The left wall of a 25 kg bench instrument ties its four cross rails into a box.

- It fills the height between floor and deck, 129.5 mm, and the case's depth, 356 mm. The deck stands 3 mm proud of the rails' ends and should finish flush with the wall.
- Each rail's end has an M3 thread and an M4 thread. From the wall's middle the M3 threads lie at ±171 mm along and ±60.25 mm up; the M4 threads at ±153 and ±56.25 mm.
- A moving tower on the deck pushes along the wall with up to 60 N, and with about 400 N if it runs into its end stop at full speed.
- The wall is in full view, and gets wiped with buffer and alcohol.
- One per instrument, 100 a year.

The 3 mm step at the deck sets the thickness. A plain sheet of 5052 fills it, and in its own plane even 400 N is a small load for a plate 129.5 mm high: over a section of 356 x 3 mm it makes a mean shear of about 0.4 N/mm².

Two kinds of hole share the work. The four M3 holes near the corners are countersunk, so their screws centre the plate on the rails. The four M4 holes have 4.5 mm clearance, so these screws clamp without fighting the first four. Two screws in each rail end also stop the rail from turning, and that keeps the box square.

The M3 countersinks are 6.7 mm wide and 4.5 mm from the upper and lower edges, which leaves about 1.1 mm of metal outside them. The outline and the M4 holes are cut by laser from brushed sheet. The countersunk holes are drilled in a jig.

CAD program (FreeCAD, mm):

```python
"""Side plate."""

import FreeCAD as App
import Part
from FreeCAD import Vector

CLEAR = {2: 2.4, 2.5: 2.9, 3: 3.4, 4: 4.5, 5: 5.5}
SUNK_HEAD = 2.24  # times the thread's diameter
CASE_D = 356
WALL_H = 129.5
SIDE_T = 3
SUNK_PORT, PAN_PORT = (7, 4.5), (25, 8.5)  # screws in the cross rails' ends: in from the case's edge, in from the rail's face


def grid(along, across, x=0, y=0):
    return [(x + sx * along / 2, y + sy * across / 2) for sx in (-1, 1) for sy in (-1, 1)]


def hole(solid, points, d, depth, lead_in=0):
    for x, y in points:
        solid = solid.cut(Part.makeCylinder(d / 2, depth, Vector(x, y, -depth)))
        if lead_in:
            solid = solid.cut(Part.makeCone(d / 2, d / 2 + lead_in, lead_in, Vector(x, y, -lead_in)))
    return solid


def countersunk(solid, points, m, through):
    return hole(solid, points, CLEAR[m], through, lead_in=(SUNK_HEAD * m - CLEAR[m]) / 2)


SIDE_SUNK, SIDE_PAN = (grid(CASE_D - 2 * y, WALL_H - 2 * z) for y, z in (SUNK_PORT, PAN_PORT))

side = Part.makeBox(CASE_D, WALL_H, SIDE_T, Vector(-CASE_D / 2, -WALL_H / 2, -SIDE_T))
side = countersunk(side, SIDE_SUNK, 3, SIDE_T)
side = hole(side, SIDE_PAN, CLEAR[4], SIDE_T)

result = side
Part.show(result)
```
